- Carries a patient's right shoe on a leg exoskeleton.
- Datum: the shoe's middle line and the ankle's axis.
- The ankle bracket stands on the top face 70 mm outward. Its foot is 22 mm wide, from 45 ahead to 47 behind, with M5 threads at 37 and 12 ahead and 13 and 38 behind.
- A heel stop stands on top, with two M4 threads 83 behind, 8 mm to each side.
- A 48 × 3 mm strap passes down one side of the shoe and up the other, 55 mm from the middle and 112 ahead.
- A rubber sole is glued underneath, so nothing may protrude there.
- Worst load: 700 N on the toe, 190 ahead, with the plate held only by the bracket.
- It swings with every step; 100 a year.

The bracket holds the plate from one side, so the toe load both bends and twists it. The worst place is the inner corner beside the bracket; I estimate about 220 MPa there, with a peak near 350, still to be tested. 6061 would yield at such a peak, so I take 7075, 8 mm thick.

Everything is flat, so a laser cuts outline, slots and windows together, and the screw holes are drilled and countersunk from below. The tab runs out to 82 mm, 1 mm past the bracket's foot. Two slots, 6 × 54 mm, pass the strap.

Three 20 × 56 mm windows lighten the toe, where mass costs most. Where windows and slots lie side by side, 56 mm of the width is left: 700 N × 54 mm over 597 mm³ is 63 MPa.

The part in build123d (millimetres):

```python
"""Right footplate."""

import functools
import math
from build123d import *

UP = (0, 0, 1)
CLEAR = {2.5: 2.9, 3: 3.4, 4: 4.5, 5: 5.5, 6: 6.6, 8: 9, 10: 10.5}
SINK = 2.24  # head of ISO 10642, in thread diameters


def tan(degrees):
    return math.tan(math.radians(degrees))


def grid(xs, ys, zs):
    return [(x, y, z) for x in xs for y in ys for z in zs]


def pair(half, middle=0):
    return (middle - half, middle + half)


PLATE_T = 8
FOOT_OFFSET = -70
FOOT_STRAP_Y = -112
FOOT_STRAP_HALF = 55
STIRRUP_SCREWS, STIRRUP_TOE = (-37, -12, 13, 38), -45
SOLE = [(-46, 90, 36), (-48, -40, 150), (-64, -85, 40), (-64, -140, 40), (-52, -200, 30), (52, -200, 30), (64, -140, 40), (64, -95, 60)]
HEEL_CUP = ([(-38, 63), (-24, 83, 30), (24, 83, 30), (38, 63)], 8, 25)
HEEL_SCREWS = grid(pair(8), [HEEL_CUP[0][1][1]], [0])
FOOT_STRAP = ([(-FOOT_STRAP_HALF, 48), (-FOOT_STRAP_HALF, -1.5, 4.5), (FOOT_STRAP_HALF, -1.5, 4.5), (FOOT_STRAP_HALF, 94, 44), (-12, 94)], 3, 48)  # open over the instep


def facing(points, into):
    """A place at each point, with its -z along into."""
    return [Plane(point, z_dir=-Vector(into)).location for point in points]


def holes(points, into, diameter, depth):
    with Locations(*facing(points, into)):
        Cylinder(diameter / 2, depth, align=(Align.CENTER, Align.CENTER, Align.MAX), mode=Mode.SUBTRACT)


def sunk_holes(points, into, thread, depth):
    holes(points, into, CLEAR[thread], depth)
    with Locations(*facing(points, into)):
        Cone(thread / 2, SINK * thread / 2, (SINK - 1) * thread / 2, align=(Align.CENTER, Align.CENTER, Align.MAX), mode=Mode.SUBTRACT)


def bend_at(before, corner, after):
    """Start, middle and end of the arc that rounds a corner, each with the way to its left."""
    here = Vector(*corner[:2])
    come, go = (here - Vector(*before[:2])).normalized(), (Vector(*after[:2]) - here).normalized()
    turn = math.degrees(math.atan2(come.cross(go).Z, come.dot(go)))
    radius = math.copysign(corner[2], turn)
    lefts = [come.rotate(Axis.Z, 90 + turn * share) for share in (0, 0.5, 1)]
    centre = here - come * radius * tan(turn / 2) + lefts[0] * radius
    return [(centre - left * radius, left) for left in lefts]


def outline(corners, plane=Plane.XY):
    """A closed outline through corners (x, y) or (x, y, radius)."""
    stops = [[point for point, _ in bend_at(corners[k - 1], corner, corners[(k + 1) % len(corners)])] if len(corner) > 2 else [Vector(*corner)] for k, corner in enumerate(corners)]
    with BuildSketch(plane) as sketch:
        with BuildLine():
            for k, points in enumerate(stops):
                Line(stops[k - 1][-1], points[0])
                if len(points) > 1:
                    ThreePointArc(*points)
        make_face()
    return sketch.sketch


def window(xs, ys, radius, plane=Plane.XY):
    return outline([(xs[0], ys[0], radius), (xs[1], ys[0], radius), (xs[1], ys[1], radius), (xs[0], ys[1], radius)], plane)


STIRRUP_X = -FOOT_OFFSET
FOOT_OUTLINE = [*SOLE, (STIRRUP_X + 12, STIRRUP_TOE - 3, 20), (STIRRUP_X + 12, 50, 5), (46, 62, 12), (46, 90, 16)]


@functools.cache
def make_left_footplate():
    """x runs outward from the shoe's middle, y rearward from the ankle."""
    with BuildPart() as plate:
        extrude(outline(FOOT_OUTLINE), PLATE_T)
        with BuildSketch():
            with Locations(*[(x, FOOT_STRAP_Y) for x in pair(FOOT_STRAP_HALF - 1)]):
                SlotCenterToCenter(FOOT_STRAP[2], 2 * FOOT_STRAP[1], rotation=90)
        extrude(amount=PLATE_T, mode=Mode.SUBTRACT)
        sunk_holes(grid([STIRRUP_X], STIRRUP_SCREWS, [0]), UP, 5, PLATE_T)
        sunk_holes(HEEL_SCREWS, UP, 4, PLATE_T)
        for x in (-27, 0, 27):  # windows that lighten the toe
            extrude(window(pair(10, x), (-184, -128), 8), PLATE_T, mode=Mode.SUBTRACT)
    return plate.part


part = make_left_footplate()
plane = Plane.YZ

with BuildPart() as other:
    add(part)
    mirror(about=plane, mode=Mode.REPLACE)

result = other.part
```
